Between a robot's torso and its arm sits a base that turns with the shoulder servo and carries the arm's fork. The datum is the servo's axis at the plane where the fork's cheeks end; the arm's own roll axis crosses it 19 mm further out. The servo's collar ends 3.4 mm inward. Its double horn lies fore and aft, 24.2 mm long and 1.5 mm thick, with its outer face 0.8 mm outward and screw holes at ±10 mm. A centre screw with a 3.8 mm head holds it on the servo and goes in from the arm's side. The cheeks are 4 mm thick with outer faces at ±19.5 mm. Each has a tongue 17 mm wide and 2 mm long, and screw pilots 14 mm apart, 2.5 mm from its end. The arm's upper end sweeps 13.2 mm round the roll axis. The arm weighs 32 g with payload and reaches 49 mm; servo stall is 0.15 N m. Its lead, 3.3 x 1.1 mm with a 7.6 x 2.5 mm plug, passes through above the axis and must be held and covered. The plug is 14 mm long and also goes through the torso's side plate, which lies 7.7 to 11.7 mm inward; the slot there is 13 mm wide and runs from 10.7 to 13.8 mm above the axis. Yearly need: 100.

The horn has to sit inside the base, because the collar on one side and the swinging arm on the other leave no depth for it. A 3.8 mm deep pocket keys the horn and hides its screw heads. Bosses behind the pocket give the M2 screws about 4 mm of thread and stop 13.6 mm from the roll axis, 0.4 mm clear of the arm. At stall each screw sees 0.15 / 0.020 = 7.5 N.

The plate is 3 mm thick, 28.6 mm high and 45 mm long. Slots take the cheeks' tongues, and two lugs outside each cheek take its screws.

Above the axis an opening passes the plug. A guard 11.4 mm long roofs the lead, and two cleats under it leave a 1.1 mm gap into which the ribbon is pushed sideways.

It is filament printed in PLA, torso side down, so that lugs and guard grow upward. The pocket's roof is a short bridge, stepped in two layers round the holes.

CAD program (CadQuery, mm):

```python
"""Shoulder base. z = 0 is the face toward the arm, x points up. The guard roofs the arm's lead, which is pushed sideways into one of its two cleats."""

import cadquery as cq

PLAY = 0.2  # round a tongue in its slot
GIVE = 0.3  # left free in a stack of printed pieces
LAYER = 0.2
LEAD_IN = 0.5
EDGE = 0.4  # broken edges
PILOT, CLEAR, SINK_D = 1.6, 2.3, 4.3
WIRE = 1.1
HUB_D = 7.2
HORN_ROOT = 5.8
HORN_TIP = 4.2
TWIN_REACH, TWIN_CUT = 16, 12.1  # arms of the SG90's double horn as supplied, and as snipped off for hips and shoulders
TWIN_SCREWS = [(-10, 0), (10, 0)]
POCKET, POCKET_WALL, POCKET_ROOF, POCKET_BOSS = 3.8, 1.6, 2, (5, 4.6)  # housing of a double horn
FORK_HALF, CHEEK_T = 19.5, 4
CHEEK_TONGUE = (2, 17)
LUG_PITCH, LUG_RISE, LUG_W, LUG_H, LUG_T, LUG_CORNER, LUG_SINK = 14, 2.5, 8, 6.8, 3, 2.2, 1
BASE_T, BASE_LOW, BASE_HIGH, BASE_R = 3, -14, 14.6, 3
GUARD_W, GUARD_L, GUARD_T, GUARD_SLOT, GUARD_SLOTS = 20, 11.4, 2.4, (10, 2.2), (3.2, 8)
BASE_WINDOW, BASE_WINDOW_W = (-11.4, -6.4), 22
BASE_CABLE_WAY = (15.8, 7.4)  # width and floor
PLUG_GATE = (9, 13.4)  # width and roof of that slot's middle, in line with the side plate's: a servo plug goes through both at once
CLEAT_L, CLEAT_T, CLEAT_ROOT = 8, 1.2, 2  # under the guard, for the arm's lead


def block(xs, ys, zs):
    """A box between two x, two y and two z."""
    size = [abs(b - a) for a, b in (xs, ys, zs)]
    return cq.Workplane().box(*size).translate(tuple(sum(pair) / 2 for pair in (xs, ys, zs)))


def both(half):
    return (-half, half)


def fork_lugs():
    """Six-sided lugs for the two cheeks of a fork whose axis runs along y, with sunk screw holes."""
    half = LUG_W / 2
    face = cq.Plane(origin=(LUG_PITCH / 2, FORK_HALF, 0), xDir=(-1, 0, 0), normal=(0, 1, 0))
    lug = (
        cq.Workplane(face)
        .polyline([
            (half, 0), (half, LUG_H - LUG_CORNER), (half - LUG_CORNER, LUG_H),
            (LUG_CORNER - half, LUG_H), (-half, LUG_H - LUG_CORNER), (-half, 0),
        ])
        .close()
        .extrude(LUG_T)
        .edges(">Z").edges("<Y").chamfer(LEAD_IN)
        .faces(">Y").workplane(origin=(LUG_PITCH / 2, 0, LUG_RISE))
        .cboreHole(CLEAR, SINK_D, LUG_SINK)
    )
    pair = lug.union(lug.mirror("YZ"))
    return pair.union(pair.mirror("XZ"))


def horn(face, reach, cut, grown, height):
    """A horn with its hub, its arms snipped off at cut, grown all round."""
    tip, root, end = reach - HORN_TIP / 2, HORN_ROOT / 2 + grown, HORN_TIP / 2 + grown
    arms = (
        cq.Workplane(face)
        .moveTo(-tip, -end)
        .lineTo(0, -root)
        .lineTo(tip, -end)
        .threePointArc((tip + end, 0), (tip, end))
        .lineTo(0, root)
        .lineTo(-tip, end)
        .threePointArc((-tip - end, 0), (-tip, -end))
        .close()
        .extrude(height)
    )
    hub = cq.Workplane(face).circle(HUB_D / 2 + grown).extrude(height)
    return arms.union(hub).intersect(cq.Workplane(face).rect(2 * (cut + grown), 2 * reach).extrude(height))


def horn_housing(part, face):
    """A roofed pocket that keys a double horn and hides its screws' heads; it opens on face, toward the servo."""
    part = part.union(horn(face, TWIN_REACH, TWIN_CUT, GIVE + POCKET_WALL, POCKET + POCKET_ROOF))
    part = part.union(
        cq.Workplane(face).workplane(offset=POCKET)
        .pushPoints(TWIN_SCREWS).circle(POCKET_BOSS[0] / 2).extrude(POCKET_BOSS[1])
    )
    part = part.cut(horn(face, TWIN_REACH, TWIN_CUT, GIVE, POCKET))
    for points, d in (([(0, 0)], SINK_D), (TWIN_SCREWS, PILOT)):
        for layers, width in ((1, 2 * HUB_D), (2, d + PLAY)):  # two steps, so that the roof bridges past each hole
            depth = POCKET + layers * LAYER
            step = cq.Workplane(face).pushPoints(points).rect(d + PLAY, width).extrude(depth)
            part = part.cut(horn(face, TWIN_REACH, TWIN_CUT, GIVE, depth).intersect(step))
        part = part.cut(cq.Workplane(face).pushPoints(points).circle(d / 2).extrude(POCKET + POCKET_BOSS[1]))
    return part


under = BASE_HIGH - GUARD_T
base = (
    cq.Workplane()
    .center((BASE_LOW + BASE_HIGH) / 2, 0)
    .rect(BASE_HIGH - BASE_LOW, 2 * (FORK_HALF + LUG_T))
    .extrude(-BASE_T)
    .edges("|Z").fillet(BASE_R)
    .faces("<Z").edges().chamfer(EDGE)
)

# seat of the fork
base = base.union(fork_lugs())
for end in (1, -1):
    base = base.cut(block(
        both(CHEEK_TONGUE[1] / 2 + PLAY), (end * (FORK_HALF - CHEEK_T - PLAY), end * FORK_HALF), (-BASE_T, 0)
    ))

# guard
guard = (
    cq.Workplane("YZ", origin=(under, 0, 0))
    .center(0, GUARD_L / 2)
    .rect(GUARD_W, GUARD_L)
    .extrude(GUARD_T)
    .edges("|X").edges(">Z").chamfer(LUG_CORNER)
)
guard = guard.cut(
    cq.Workplane("YZ", origin=(under, 0, 0))
    .pushPoints([(0, at) for at in GUARD_SLOTS])
    .rect(*GUARD_SLOT)
    .extrude(GUARD_T)
)
base = base.union(guard)

# way of the cable, with its lead-in
(width, low), (gate, roof) = BASE_CABLE_WAY, PLUG_GATE
base = base.cut(block((low, under), both(width / 2), (-BASE_T, 0)))
base = base.cut(
    cq.Workplane("XY", origin=((under + low) / 2, 0, -BASE_T))
    .rect(under - low + 2 * LEAD_IN, width + 2 * LEAD_IN)
    .extrude(LEAD_IN, taper=45)
)
base = base.cut(block((under, roof), both(gate / 2), (-BASE_T, GUARD_SLOTS[0])))

# cleats
cleat = block((under - WIRE - CLEAT_T, under), (width / 2, GUARD_W / 2), (0, CLEAT_L)).union(
    cq.Workplane("YZ", origin=(under - WIRE, 0, 0))
    .polyline([
        (width / 2, CLEAT_ROOT), (gate / 2, CLEAT_ROOT + (width - gate) / 2),
        (gate / 2, CLEAT_L), (width / 2, CLEAT_L),
    ])
    .close()
    .extrude(-CLEAT_T)
)
base = base.union(cleat).union(cleat.mirror("XZ"))

base = base.cut(block(BASE_WINDOW, both(BASE_WINDOW_W / 2), (-BASE_T, 0)))
base = horn_housing(base, cq.Plane(origin=(0, 0, -BASE_T), xDir=(0, 1, 0), normal=(0, 0, 1)))

result = base
```
